A ratchet pawl in the handle of crimping pliers swings on this pin.

- The pawl's bore is 5 mm, 8 mm long.
- The pin sits in 4 mm holes in two plates, each 2.66 mm thick.
- It must keep those plates 8.3 mm apart. Other pins nearby hold them together, so nothing pulls them off its ends.
- Load from the pawl: up to 1.8 kN, acting on the far half of the gap, 2 mm off the middle.
- The pawl swings at every click; the joint is oiled.
- Handles are used in damp vans.
- 10,000 a year, assembled by hand without a press.

Shoulders do the spacing, so no separate spacer, ring or riveting is needed. The body is 4.9 mm in diameter and 8.3 mm long; the ends are 3.9 mm and drop into the plates with 0.1 mm of play.

The off-centre load puts about 1.2 kN on the far plate. Bending in the body is then 1230 × 3.5/11.6, about 370 MPa, and shear in the end about 100 MPa. C45 steel, hardened, has ample margin and resists wear from the pawl.

It is a plain round part, turned to size from bar, hardened, tumbled and blackened. The clearance in the pawl makes grinding unnecessary. The ends finish in domes 1 mm high outside the plates.

The model, in CadQuery:

```python
"""Pawl pin."""

import math

import cadquery as cq

PLATE_T = 2.66  # 12 gauge strip
JAW_T = 8
GAP = JAW_T + 0.3  # between the plates
FACE = GAP / 2 + PLATE_T  # outer face of a plate, from the middle plane
PAWL_PIN = 4
PLAY = 0.1
DOME = 1
DOME_R = ((PAWL_PIN - PLAY) ** 2 / 4 + DOME**2) / (2 * DOME)
PAWL_BORE = 5

r, body = (PAWL_PIN - PLAY) / 2, (PAWL_BORE - PLAY) / 2

# point halfway along the dome's arc
half = math.asin(r / DOME_R) / 2
mid_x = DOME_R * math.sin(half)
mid_z = FACE + DOME - DOME_R * (1 - math.cos(half))

result = (
    cq.Workplane("XZ")
    .moveTo(0, -FACE - DOME)
    .threePointArc((mid_x, -mid_z), (r, -FACE))
    .lineTo(r, -GAP / 2)
    .lineTo(body, -GAP / 2)
    .lineTo(body, GAP / 2)
    .lineTo(r, GAP / 2)
    .lineTo(r, FACE)
    .threePointArc((mid_x, mid_z), (0, FACE + DOME))
    .close()
    .revolve(360, (0, 0, 0), (0, 1, 0))
)
```
